A wheeled base for a wall printer has two side rails of 30 × 60 mm T-slot profile, laid flat, with their outer faces 400 mm apart. This part closes the frame at each end. Measure from the middle of its outer edge.

- Join both rails square. They can be cut to suit.
- Take one M8 bolt of each axle bearing from below, 185 mm to either side and 15 mm in from the outer edge. The bearing's other bolt goes into the rail.
- Lie level with the rails on top, where a drive box rests, and underneath.
- Carry 400 N per wheel, which is an 80 kg machine standing on two wheels.
- Keep the frame square when the machine is pushed about on building sites.
- Need: 600 a year.

The beam has to tie two rails together and hold a bearing bolt near each end. I use the rails' own 30 × 60 mm profile in 6063-T6, so beams and rails share one bar stock and need no tooling. It is sawn to 400 mm, flush with the rails' outer faces, and anodised black.

Laid flat, it is 30 mm high like the rails, so the top is level for the drive box. Its 60 mm lies in the plane of the frame, where it resists racking.

The slots run 15 and 45 mm from the outer edge. The outer one falls exactly on the bearing bolts, so nothing has to be drilled. The slots are open at the ends, and M8 nuts slide in from there. The inner side has a slot too, which takes corner brackets to the rails. Wheel loads enter close to the rails, so the beam hardly bends.

The part in build123d (millimetres):

```python
"""End beam, drawn upright from the middle of one sawn end: its length runs along z, its 30 mm height along x and its 60 mm width along y, so the outer edge is at 30 mm in y."""

import math
from build123d import *

X, Y, Z = Vector(1, 0, 0), Vector(0, 1, 0), Vector(0, 0, 1)
SIDES = (-1, 1)
TAP_DRILL = {3: 2.5, 4: 3.3, 5: 4.2, 6: 5, 8: 6.8}
CELL, POST = 30, 40
SLOT_MOUTH, SLOT_LIP, SLOT_WIDE, PROFILE_CORE, PROFILE_WEB, PROFILE_R = 8.2, 2.1, 16.5, 12, 2, 1.5
CORNER_BORE = {CELL: (3.4, 11.6), POST: (8.3, 14.1)}  # diameter, distance from both centre lines
FRAME_W = 400
FOOT_THREAD = 24
CUT = Mode.SUBTRACT
UPRIGHT = (Align.CENTER, Align.CENTER, Align.MIN)


def at(point, z=Z, x=None):
    """A place whose z, and x if given, point the ways named."""
    return Location(Plane(point, x_dir=x or (Y if abs(z.X) > 0.5 else X), z_dir=z))


def boss(points, way, d, length, mode=Mode.ADD):
    with Locations(*[at(point, way) for point in points]):
        Cylinder(d / 2, length, align=UPRIGHT, mode=mode)


def drill(points, way, d, depth):
    boss(points, way, d, depth, CUT)


def profile_section(cell, cells=1):
    """T-slot section, one cell wide in x and one or two long in y."""
    half, long, lean = cell / 2, cell * cells / 2, PROFILE_WEB / math.sqrt(2)
    mouth, wide, core = SLOT_MOUTH / 2, SLOT_WIDE / 2, PROFILE_CORE / 2
    flank = [(half + 1, mouth), (half - SLOT_LIP, mouth), (half - SLOT_LIP, wide), (wide + lean, wide), (core, core - lean)]
    slot = [*flank, *((u, -v) for u, v in flank[::-1])]
    bore, corner = CORNER_BORE[cell]
    end = long - half
    with BuildSketch() as section:
        RectangleRounded(cell, 2 * long, PROFILE_R)
        for side in SIDES:
            with Locations(*[Location((0, side * end), turn) for turn in (0, 90 * side, 180)]):
                Polygon(*slot, align=None, mode=CUT)
            with Locations((0, side * end)):
                Circle(TAP_DRILL[8] / 2, mode=CUT)
        with GridLocations(2 * corner, 2 * (corner + end), 2, 2):
            Circle(bore / 2, mode=CUT)
        if cells == 2:
            waist = half - wide - PROFILE_WEB
            quarter = [(half - SLOT_LIP, waist), (half - waist - lean, waist), (core - lean, half - core)]
            upper = [*quarter, *((-u, v) for u, v in quarter[::-1])]
            Polygon(*upper, *((u, -v) for u, v in upper[::-1]), align=None, mode=CUT)
    return section.sketch


cell = CELL
cells = 2
length = FRAME_W
tapped = False

with BuildPart() as bar:
    extrude(profile_section(cell, cells), length)
    if tapped:
        drill([(0, cell * (k - (cells - 1) / 2), 0) for k in range(cells)], Z, 8, FOOT_THREAD)

result = bar.part
```
